Light enters and leaves our monochromator through one end wall, which is yours. A concave mirror focuses on an upright plane, and both the entrance slit and the end of the exit fibre must lie in it. Heights are from the deck, widths from the mirror's axis, depths outward from that plane.

- Slit: a sheet 14 mm square with R4.2 corners, 0.38 mm thick, centred 20 mm to one side and 28 mm high. Its opening, 0.7 mm wide and 1.3 mm tall, must stand upright. Light reaches it as a cone, 10.5 mm wide at 32 mm.
- Exit fibre: 20 mm to the other side, 28 mm high. Its ferrule has a spigot 3 mm thick and 8 mm long, then a 5 mm shoulder. The fibre's end is the exit slit, also 0.7 mm wide and 1.3 mm tall, and must stand upright too.
- Home sensor: a 5 mm barrel on the axis, 11 mm high.
- Sheet cover: inside, 50 mm high and 38.2 mm either way. Cover and deck have 3.4 mm holes 26 mm either way, at 4 mm depth.
- A filter wheel turns at 15 mm depth.

Make 1,500 a year, proof against stray light.

The wall's inner face is made the focal plane, and both openings are referred to it. The wall is 8 mm thick, the length of the ferrule's spigot: with the shoulder against the outside, the fibre ends flush with the inside. The slit lies in a pocket 0.38 mm deep, its own thickness, so it is flush too. Neither needs focusing by hand, and the filter wheel is still 7 mm away.

The pocket is 14.1 mm square with the slit's own corner radius. In that play the slit can tilt about 1°, which shifts its ends by 1.3 x sin 1° = 0.02 mm, little against a width of 0.7 mm. Behind it a 6.5 mm hole clears the cone, which is under 4 mm wide where it enters the wall.

Slit, ferrule and sensor are glued in with black epoxy all round, which also shuts the play round them to light. The round bore doesn't set the exit fibre upright, so its ferrule is turned until its end stands parallel to the slit before the glue sets.

The wall is 76 mm wide and 50 mm high, so the cover slips over it with 0.2 mm at each side. M3 threads 7 mm deep in its top and foot take the cover's and the deck's screws.

By itself the cover's play would let in stray light: it leaves a gap 0.2 mm wide and 50 mm high at each side, 20 mm² in all, against under 1 mm² for the slit. Opaque black tape, 20 mm wide, closes both from the deck to the cover's top, half of its width on the wall's outside and half round on the cover. It is put on once the cover is screwed down, before the filter wheel goes in and stands in the way, and is renewed whenever the cover has been off.

It is milled from 6061-T6 plate, tapped in a jig and anodised black.

The model, in CadQuery:

```python
"""Slit wall. x runs inward from its outer face, so the focal plane is at x = 8; y is from the mirror's axis, z from the deck."""

import cadquery as cq

PLATE_T = 8
PITCH = {2: 0.4, 2.5: 0.45, 3: 0.5, 4: 0.7}
FERRULE_BORE = 3.1
BEAM_Z = 28
SLIT_Y = 20
MONO_W = 76
MONO_H = 50
MONO_SCREWS = (-26, 26)
SLIT_T = 0.38
SLIT_PLATE = 14
HALL = (5, 20)
GRUB_Z = 11


def tapped(d, depth):
    """Blind threads, with the core hole under them."""
    core = d - PITCH[d]
    core_depth = depth + 3 * PITCH[d]
    return (
        cq.Workplane("XZ")
        .polyline([
            (0, 0),
            (d / 2, 0),
            (d / 2, -depth),
            (core / 2, -depth),
            (core / 2, -core_depth),
            (0, -core_depth - 0.3 * core),
        ])
        .close()
        .revolve(360, (0, 0), (0, 1))
    )


def wall(width, height, screws):
    """An upright plate along y, its thickness towards +x, tapped in its foot for the deck and in its top for a cover."""
    part = (
        cq.Workplane("XY")
        .box(PLATE_T, width, height, centered=(False, True, False))
        .edges("|X and >Z")
        .fillet(2)
    )
    top = tapped(3, 7)
    foot = top.mirror("XY")
    for y in screws:
        part = part.cut(top.translate((PLATE_T / 2, y, height)))
        part = part.cut(foot.translate((PLATE_T / 2, y, 0)))
    return part


# sets the slit upright, level with the exit
slit_seat = (
    cq.Sketch()
    .rect(SLIT_PLATE + 0.1, SLIT_PLATE + 0.1)
    .vertices()
    .fillet(4.2)
    .moved(cq.Location(cq.Vector(SLIT_Y, BEAM_Z, 0)))
)

result = (
    wall(MONO_W, MONO_H, MONO_SCREWS)  # black tape shuts the cover's play at both sides
    .copyWorkplane(cq.Workplane("YZ", origin=(PLATE_T, 0, 0)))
    .pushPoints([(SLIT_Y, BEAM_Z)])
    .hole(6.5, PLATE_T)
    .pushPoints([(-SLIT_Y, BEAM_Z)])
    .hole(FERRULE_BORE, PLATE_T)
    .pushPoints([(0, GRUB_Z)])
    .hole(HALL[0] + 0.1, PLATE_T)
    .copyWorkplane(cq.Workplane("YZ", origin=(PLATE_T, 0, 0)))
    .placeSketch(slit_seat)
    .cutBlind(-SLIT_T)
)
```
